Wanted: one seal between a motor housing and the hollow casting screwed on its side, which also guards five leads where they pass through the housing's wall.

The datum is the recess floor in the housing, with the origin at the middle of the square recess, under the middle of the casting's square hollow, and x to the rear. The recess is 1.15 deep, 38 square with 6 mm corners, with a tail 23.5 wide that ends at x = 39.5. The lead slot is 11 × 19 with 3.5 mm corners, centred at x = 31; the wall there is 5.6 to 6.4 thick, with machined edges. The casting lies metal to metal on the housing round the recess. It is hollow over a 32 mm square, and over a duct 18.6 wide that ends at x = 36.5. A screw boss, 7 mm across, fills each corner of the square. Within the square an earth terminal is screwed to bare metal on the recess floor, at x = 6 and 11 mm to one side, under a 9 mm washer; the seal must not cover that place.

The leads measure up to 2 mm. The joint must keep out water jets and oil mist, at up to 100 °C. Yearly need: 20,000.

A flat gasket and a separate grommet would leave a loose piece to fit over the leads. Moulded nitrile makes both in one, and it withstands oil.

- The sheet is 1.5 mm thick in a 1.15 mm recess. The casting closes metal to metal, so the squeeze is always 0.35 mm, or 23%.
- The outline stays 0.2 mm inside the recess, which gives the squeezed rubber somewhere to go.
- The main opening is 32 mm square, like the room above it, with 8 mm corners that reach under the bosses. It leaves the earth terminal on bare metal. A band of 2.8 mm stays under the casting's wall there, and about 2.2 mm beside the duct.
- A sleeve runs 6.5 mm down the slot, just past the thickest wall, so no lead touches a metal edge.
- The sleeve's wall is about 1 mm, which leaves a passage of 9 × 17 mm for the five leads.
- Half a degree of taper inside and out lets it leave the mould and enter the slot.

The model, in CadQuery:

```python
"""Pedestal gasket. With a sleeve that is the grommet of the leads' slot."""

import cadquery as cq

SEAL_T = 1.5
SEAL_PLAY = 0.2
LEAD_SLOT_AT, LEAD_SLOT_L, LEAD_SLOT_W, LEAD_SLOT_R = 119, 11, 19, 3.5
SLEEVE_T, SLEEVE_L = 1, 6.5  # the gasket lines that slot
PAD_W, PAD_R, PAD_TAIL_W, PAD_TAIL_END = 38, 6, 23.5, 39.5  # the recess under the pedestal
POWER_AT = 88
ROOM_W = 32
ROOM_BOSS_D = 8


def rounded_rect(length, width, radius):
    return cq.Sketch().rect(length, width).vertices().fillet(radius)


def pad(height, play=0.0):
    tail = (
        cq.Workplane("XY", origin=(PAD_TAIL_END / 2, 0, 0))
        .placeSketch(rounded_rect(PAD_TAIL_END - 2 * play, PAD_TAIL_W - 2 * play, PAD_R - play))
        .extrude(height)
    )
    return (
        cq.Workplane("XY")
        .placeSketch(rounded_rect(PAD_W - 2 * play, PAD_W - 2 * play, PAD_R - play))
        .extrude(height)
        .union(tail)
    )


slot_x = LEAD_SLOT_AT - POWER_AT

room = cq.Workplane("XY").placeSketch(rounded_rect(ROOM_W, ROOM_W, ROOM_BOSS_D)).extrude(SEAL_T)

# the sleeve narrows downwards, its bore widens upwards
sleeve = (
    cq.Workplane(cq.Plane(origin=(slot_x, 0, 0), xDir=(1, 0, 0), normal=(0, 0, -1)))
    .placeSketch(rounded_rect(LEAD_SLOT_L, LEAD_SLOT_W, LEAD_SLOT_R))
    .extrude(SLEEVE_L, taper=0.5)
)
bore = (
    cq.Workplane("XY", origin=(slot_x, 0, -SLEEVE_L))
    .placeSketch(
        rounded_rect(LEAD_SLOT_L - 2 * SLEEVE_T, LEAD_SLOT_W - 2 * SLEEVE_T, LEAD_SLOT_R - SLEEVE_T)
    )
    .extrude(SLEEVE_L + SEAL_T, taper=-0.5)
)

result = pad(SEAL_T, SEAL_PLAY).cut(room).union(sleeve).cut(bore)
```
